The rear bracket closes a motor's frame, holds the rear bearing and lets the power leads out at the top. Depths run from the frame's joint; (x, y) is seen from behind.

- Frame: 130 mm square, hollow corners 41.5 from the axis, register 122.3 and 4.5 deep with an O-ring in a rebate 126.1 across, M5 screws at (−33.5, 60) and quarter turns.
- Bearing 25 × 52 × 15, from 10.5 to 25.5 deep. A 70 mm plate clamps it from the front with four M3 on a 60 circle.
- Encoder housing at 29 deep: 44 mm register, M4 at (−30, 36) and quarter turns.
- Connector box 65 above the axis: foot 88 × 26.5, M4 at ±39.5, 5 and 22.5 deep. Four 3.1 mm leads enter it.
- Potted winding: 113.5 across, 12.9 deep, with a 71.6 bore from 8 deep on; terminals at the top reach 18.7.
- One M4 earth screw inside.

The bearing brings 225 N sideways and 620 N axially. IP67 joints, 110 °C, 6,000 yearly.

So many faces and openings in one piece, 6,000 times a year, suit a pressure die casting in A380. The die parts at the frame's joint, and one slide forms the 52 × 17 mm window for the leads.

The bearing sits in a hub in front of a 5.5 mm rear wall. Seven ribs, 6 mm high, brace the hub. None stands at the top, because it would start 17.5 mm deep and meet the terminals at 18.7.

The seat is 52.02 mm across, with a lip behind it that takes the rearward push. The hub's face ends 0.15 mm short of the bearing's, so that the clamping plate presses on the bearing first.

The upper block is 89 mm wide and reaches 3 mm into both hollow corners under the box's foot. The metal beside the hollow corners is cored from the joint to avoid thick lumps, but keeps walls round the M5 screws. Spigot, seat, register and joint faces are machined, and the encoder side has an O-ring rebate 1.15 mm deep. The box and encoder screws have blind threads.

The part in build123d (millimetres):

```python
"""Rear bracket."""

import functools
import math
from build123d import *

STOCK = 0.5
DRAFT, CORE_DRAFT = 1, 2.5
LEAD_IN = 0.5
SLIP = 0.06
BEARING_PLAY = 0.02
PITCH = {2.5: 0.45, 3: 0.5, 4: 0.7, 5: 0.8}
CLEAR = {2.5: 2.9, 3: 3.4, 4: 4.5, 5: 5.5}
CORD_ROOM = 1.9
CORD_DEPTH = 1.15
SIDE = 130
RIB_EDGE = 41.5
RELIEF_R = 13
GROOVE_OFFSET, GROOVE_W, GROOVE_DEPTH, GROOVE_R = 26, 8, 3, 1.5
TIE = (-33.5, 60)  # first of the four M5 screws into the frame
REAR_AT = 158
ADAPTER_AT = 187
YOKE = 48
FRAME_REGISTER_D, REGISTER_EDGE = 122.3, 0.3  # the frame's register, H7, and the chamfer on the spigot
SPIGOT_D, SPIGOT_L, ROOM_D = FRAME_REGISTER_D - SLIP, 4, 117
REAR_BEARING = (25, 52, 15, 33.6)
REAR_LIP, PINCH = 3.5, 0.15  # the bearing stands out of its seat, so that the retainer clamps it
REAR_BEARING_AT = ADAPTER_AT - REAR_LIP - REAR_BEARING[2]
RETAINER_OD = 70
RETAINER_PCD = 60
RETAINER_THREAD = 7
EAR_T = 12
RIB_T = 4
REAR_L = ADAPTER_AT - REAR_AT
REAR_RIB_R, REAR_EDGE_R, SEAT_H, PAD_R = 2, 1.2, 0.5, 2.5
PAD_W, PAD_L, PAD_H, PAD_CORNER_R, PAD_EDGE_R = 89, 26.5, 16.5, 3, 0.8  # the block under the connector box
REAR_WALL, REAR_HUB_D, BOSS_D, REAR_RIB_H, REGISTER_D = 5.5, 62, 8, 6, 44
POCKET_WALL, POCKET_R, POCKET_INNER_D, POCKET_FROM, POCKET_DEPTH, SCREW_LAND = 1.8, 1.2, 126.6, 22, 25, 3  # the cored corners
TIE_CORE_W, SIDE_POCKET_DEPTH = 6.4, 22  # the screws' holes are cored, with walls that carry their force
WINDOW_W, WINDOW_L, WINDOW_R, WINDOW_AT = 52, 17, 3.5, 172
EARTH = (13, 36)
EARTH_BOSS_H = 4
EARTH_SEAT_D = 14
EARTH_THREAD = 6.2
FOOT_SCREW_Y, FOOT_SCREWS_AT, FOOT_THREAD = 39.5, (163, 180.5), 8.3
PLATE = 84
PLATE_CORNER_D = 105
ADAPTER_SCREW = (-30, 36)
ADAPTER_THREAD = 7
DOWN = (Align.CENTER, Align.CENTER, Align.MAX)


def polar(radius, angle):
    return radius * math.cos(math.radians(angle)), radius * math.sin(math.radians(angle))


def pinwheel(x, y):
    return [(x, y), (-y, x), (-x, -y), (y, -x)]


def corners(length, width):
    return [(a * length / 2, b * width / 2) for a, b in ((1, 1), (-1, 1), (-1, -1), (1, -1))]


def level(points, z):
    return [(x, y, z) for x, y in points]


def drill_depth(d, thread):
    return thread + 2.5 * PITCH[d]


def half_section(points):
    """A sketch to revolve about Z, from (diameter, z) or (diameter, z, corner radius)."""
    with BuildSketch(Plane.XZ) as section:
        with BuildLine():
            Polyline([(p[0] / 2, p[1]) for p in points], close=True)
        make_face()
        for d, z, radius in (p for p in points if len(p) == 3):
            fillet(section.vertices().sort_by_distance((d / 2, z, 0))[0], radius)
    return section.sketch


def tapped_hole(d, thread):
    """The room of a blind metric thread that runs down from z = 0."""
    core, depth = d - PITCH[d], drill_depth(d, thread)
    with BuildPart() as hole:
        revolve(half_section([(0, 0), (d, 0), (d, -thread), (core, -thread), (core, -depth), (0, -depth - 0.18 * core)]), Axis.Z)
    return hole.part


def core_pin(d, depth, draft=CORE_DRAFT):
    """A tapered boss for a screw, d across at z = 0 and running down."""
    with BuildPart() as pin:
        Cone(d / 2 - depth * math.tan(math.radians(draft)), d / 2, depth, align=DOWN)
    return pin.part


def lean(height, draft=CORE_DRAFT):
    """What a diameter changes over a drafted height."""
    return 2 * height * math.tan(math.radians(draft))


def body_outline(radius, grooved=False):
    with BuildSketch() as outline:
        Rectangle(SIDE, SIDE)
        with Locations(corners(2 * RIB_EDGE + SIDE, 2 * RIB_EDGE + SIDE)):
            RectangleRounded(SIDE, SIDE, RELIEF_R, mode=Mode.SUBTRACT)
        if grooved:
            with PolarLocations(SIDE / 2, 4):
                with Locations((0, GROOVE_OFFSET), (0, -GROOVE_OFFSET)):
                    RectangleRounded(2 * GROOVE_DEPTH, GROOVE_W, GROOVE_R, mode=Mode.SUBTRACT)
        fillet([v for v in outline.vertices() if max(abs(v.X), abs(v.Y)) > SIDE / 2 - 0.01], radius)
    return outline.sketch


def plate_outline(inset=0):
    with BuildSketch() as outline:
        Rectangle(PLATE - 2 * inset, PLATE - 2 * inset)
        Circle(PLATE_CORNER_D / 2 - inset, mode=Mode.INTERSECT)
        fillet(outline.vertices(), PAD_R)
    return outline.sketch


def rib(inner, outer, base, height):
    """A drafted rib along X that rises from z = base, or hangs from it if height is negative."""
    with BuildPart() as web:
        with BuildSketch(Plane.XY.offset(base)):
            with Locations(((inner + outer) / 2, 0)):
                Rectangle(outer - inner, RIB_T + lean(abs(height)) / 2)
        extrude(amount=height, taper=CORE_DRAFT)
    return web.part


RETAINER_SCREWS = [polar(RETAINER_PCD / 2, math.degrees(math.atan2(*ADAPTER_SCREW[::-1])) + 90 * k) for k in range(4)]
FOOT_SCREWS = [(side * FOOT_SCREW_Y, at) for at in FOOT_SCREWS_AT for side in (1, -1)]
REAR_FLOOR, REAR_HUB_END = REAR_L - REAR_WALL, REAR_BEARING_AT + PINCH - REAR_AT
EARTH_SEAT = REAR_FLOOR - EARTH_BOSS_H


def corner_pocket(start=POCKET_FROM, end=RIB_EDGE - POCKET_WALL, depth=POCKET_DEPTH):
    """Cores one side of a corner from the joint face, outside the O-ring."""
    with BuildPart() as pocket:
        with BuildSketch(Plane.XY.offset(-STOCK)) as mouth:
            with Locations((start, 0)):
                Rectangle(end - start, SIDE / 2 - POCKET_WALL, align=(Align.MIN, Align.MIN))
            Circle(POCKET_INNER_D / 2, mode=Mode.SUBTRACT)
            fillet(mouth.vertices(), POCKET_R)
        extrude(amount=depth, taper=2)
    return pocket.part


def box_pad():
    """The raised block that carries the connector box. It stands out of both upper corners, and stops short of the rear face."""
    with BuildPart() as pad:
        with BuildSketch(Plane.XY.offset(-STOCK)):
            with Locations((0, SIDE / 2 - PAD_H)):
                Rectangle(PAD_W, PAD_H + 2 * STOCK, align=(Align.CENTER, Align.MIN))
        extrude(amount=PAD_L + STOCK, taper=DRAFT)
        fillet(pad.edges().filter_by(Axis.X).sort_by(Axis.Y)[:2], PAD_CORNER_R)
        fillet([e for e in pad.edges() if abs(e.center().X) > RIB_EDGE and e.center().Y < SIDE / 2 and e.center().Z > 0], PAD_EDGE_R)
    return pad.part


@functools.cache
def rear_bracket_casting():
    """Parted at the joint face; a slide forms the window for the leads."""
    rim, hub, back = -SPIGOT_L - STOCK, REAR_HUB_END - STOCK, REAR_L + STOCK
    seat, lip = REAR_BEARING[1] - 2 * STOCK, REAR_L - REAR_LIP - STOCK
    with BuildPart() as casting:
        with BuildSketch(Plane.XY.offset(-STOCK)):
            add(body_outline(REAR_RIB_R))
        extrude(amount=REAR_L - SEAT_H + STOCK, taper=DRAFT)
        fillet(casting.edges().group_by(Axis.Z)[-1], REAR_EDGE_R)
        with BuildSketch(Plane.XY.offset(REAR_L - SEAT_H)):
            add(plate_outline(inset=0.3))
        extrude(amount=SEAT_H + STOCK, taper=2 * CORE_DRAFT)
        add(box_pad())
        revolve(half_section([(0, rim), (SPIGOT_D + STOCK, rim), (SPIGOT_D + 2 * STOCK, -STOCK), (0, -STOCK)]), Axis.Z)
        revolve(half_section([(0, rim), (ROOM_D, rim), (ROOM_D - lean(REAR_FLOOR - rim, 1.5), REAR_FLOOR, 2), (REAR_HUB_D, REAR_FLOOR, 2), (REAR_HUB_D - lean(REAR_FLOOR - hub), hub), (seat, hub), (seat - lean(lip - hub, DRAFT), lip, 1), (REGISTER_D - 2 * STOCK, lip), (REGISTER_D - 3 * STOCK, back), (0, back)]), Axis.Z, mode=Mode.SUBTRACT)
        with PolarLocations(0, 4, start_angle=math.degrees(math.atan2(*ADAPTER_SCREW[::-1]))):
            add(rib(REAR_HUB_D / 2 - 2, ROOM_D / 2 + 1, REAR_FLOOR + 1, -REAR_RIB_H - 1))
        with PolarLocations(0, 3, start_angle=180, angular_range=270):
            add(rib(REAR_HUB_D / 2 - 2, ROOM_D / 2 + 1, REAR_FLOOR + 1, -REAR_RIB_H - 1))
        with Locations(level(RETAINER_SCREWS, REAR_FLOOR + 1)):
            add(core_pin(BOSS_D - 1, REAR_FLOOR + 1 - hub, 1.5))
        with Locations(level(pinwheel(*ADAPTER_SCREW), REAR_FLOOR + 1)):
            add(core_pin(BOSS_D, REAR_RIB_H + 3.8))
        with Locations((*EARTH, REAR_FLOOR + 1)):
            add(core_pin(BOSS_D + 1.5, EARTH_BOSS_H + 1 + STOCK))
        near, far = -TIE[0] - TIE_CORE_W / 2, -TIE[0] + TIE_CORE_W / 2
        with PolarLocations(0, 4):
            add(corner_pocket(near, far).mirror(Plane.YZ), mode=Mode.SUBTRACT)
        with PolarLocations(0, 3, start_angle=90, angular_range=270):
            add([corner_pocket(), corner_pocket(end=near - POCKET_WALL, depth=SIDE_POCKET_DEPTH).mirror(Plane.YZ)], mode=Mode.SUBTRACT)
        add(corner_pocket(WINDOW_W / 2 + POCKET_WALL, FOOT_SCREW_Y - SCREW_LAND), mode=Mode.SUBTRACT)
        add(lead_window(), mode=Mode.SUBTRACT)
    return casting.part


def lead_window():
    with BuildPart() as window:
        with BuildSketch(Plane.XZ.offset(-SIDE / 2 - 2)):
            with Locations((0, WINDOW_AT - REAR_AT)):
                RectangleRounded(WINDOW_W, WINDOW_L, WINDOW_R)
        extrude(amount=SIDE / 2 + 2 - YOKE, taper=CORE_DRAFT)
    return window.part


far, seat, lip = 2 * SIDE, REAR_BEARING[1] + BEARING_PLAY, REAR_L - REAR_LIP
rebate, face = REGISTER_D + 2 * CORD_ROOM, RETAINER_OD + 2
with BuildPart() as bracket:
    add(rear_bracket_casting())
    revolve(half_section([(far, 0), (SPIGOT_D, 0), (SPIGOT_D, REGISTER_EDGE - SPIGOT_L), (SPIGOT_D - 2 * REGISTER_EDGE, -SPIGOT_L), (0, -SPIGOT_L), (0, -EAR_T), (far, -EAR_T)]), Axis.Z, mode=Mode.SUBTRACT)
    revolve(half_section([(0, 0), (face, 0), (face, REAR_HUB_END), (seat + 2 * LEAD_IN, REAR_HUB_END), (seat, REAR_HUB_END + LEAD_IN), (seat, lip), (REGISTER_D, lip), (REGISTER_D, REAR_L - CORD_DEPTH),
                          (rebate, REAR_L - CORD_DEPTH), (rebate, REAR_L), (far, REAR_L), (far, REAR_L + 2), (0, REAR_L + 2)]), Axis.Z, mode=Mode.SUBTRACT)
    split(bisect_by=Plane.XZ.offset(-SIDE / 2))
    with Locations(pinwheel(*TIE)):
        Hole(CLEAR[5] / 2)
    with Locations(level(pinwheel(*ADAPTER_SCREW), REAR_L)):
        add(tapped_hole(4, ADAPTER_THREAD), mode=Mode.SUBTRACT)
    with Locations(level(RETAINER_SCREWS, REAR_HUB_END)):
        add(tapped_hole(3, RETAINER_THREAD), rotation=(180, 0, 0), mode=Mode.SUBTRACT)
    with Locations((*EARTH, EARTH_SEAT)):
        Cylinder(EARTH_SEAT_D / 2, 2, align=DOWN, mode=Mode.SUBTRACT)
        add(tapped_hole(4, EARTH_THREAD), rotation=(180, 0, 0), mode=Mode.SUBTRACT)
    with Locations([(x, SIDE / 2, at - REAR_AT) for x, at in FOOT_SCREWS]):
        add(tapped_hole(4, FOOT_THREAD), rotation=(-90, 0, 0), mode=Mode.SUBTRACT)

result = bracket.part
```
